The flash and the camera of an underwater microscope stand tall on their optics and would sway if nothing held their upper ends. Each has a flat bracket at the front, and this part ties that bracket back to the instrument's upright.

Measured from the upright's front face, the bracket's rear face is 57 mm away. The upright is 12 mm thick, and an M5 × 20 screw comes through it from behind. The bracket is 3 mm thick with a slot for M5. It is clamped by an M5 × 12 screw over a 1 mm washer, and it is shifted sideways and loosened during alignment.

The heavier side gives up to 15 N across the part's end when the instrument is handled. Two per instrument, 40 a year, in dry air.

A plain round post is enough: bright 6061 bar, 10 mm across, faced to 57 mm. The bar's own surface stays as it is, so only the ends are worked. They are faced, chamfered and tapped M5.

Each thread is 10 mm deep. Both screws reach 8 mm into it (20 − 12 from behind, 12 − 3 − 1 in front), so neither bottoms, and 8 mm is a sound length for M5 in aluminium that is loosened now and then. The two ends are alike, so the post can't go in the wrong way round.

The diameter leaves 2.5 mm of wall round the thread and a flat ring for the bracket to bear on. With 15 N at the far end the bending moment is 15 × 57 = 855 N mm. Over the section that the thread leaves, that is 855 / 92 = 9 MPa.

The model, in CadQuery:

```python
"""Stay post."""

import cadquery as cq

PITCH = {2: 0.4, 2.5: 0.45, 3: 0.5, 4: 0.7, 5: 0.8, 6: 1}
SHEET = 3  # the flat brackets
EDGE = 0.5
BACKBONE = (0, 16, 300)
STREAM_X = -2  # sideways place of the optics' origin
OPTICS = (STREAM_X, -22, 375)
WALL_Y = BACKBONE[1] - OPTICS[1]
FLASH_SIZE = (42, 44, 102)
STAY_Y = SHEET - FLASH_SIZE[1] / 2
STAY_POST_D = 10
STAY_THREAD = 10


def tapped(m, depth):
    """Blind tapped hole, down from the origin, drilled two pitches past the thread."""
    drill = m - PITCH[m]
    floor = depth + 2 * PITCH[m]
    return (
        cq.Workplane("XZ")
        .polyline([
            (0, 0),
            (m / 2, 0),
            (m / 2, -depth),
            (drill / 2, -depth),
            (drill / 2, -floor),
            (0, -floor - 0.3 * drill),
        ])
        .close()
        .revolve(360, (0, 0, 0), (0, 1, 0))
    )


length = WALL_Y - STAY_Y
hole = tapped(5, STAY_THREAD)
post = (
    cq.Workplane("XY")
    .circle(STAY_POST_D / 2)
    .extrude(length)
    .edges("%CIRCLE")
    .chamfer(EDGE)
    .cut(hole.translate((0, 0, length)))
    .cut(hole.mirror("XY"))
)

result = post
```
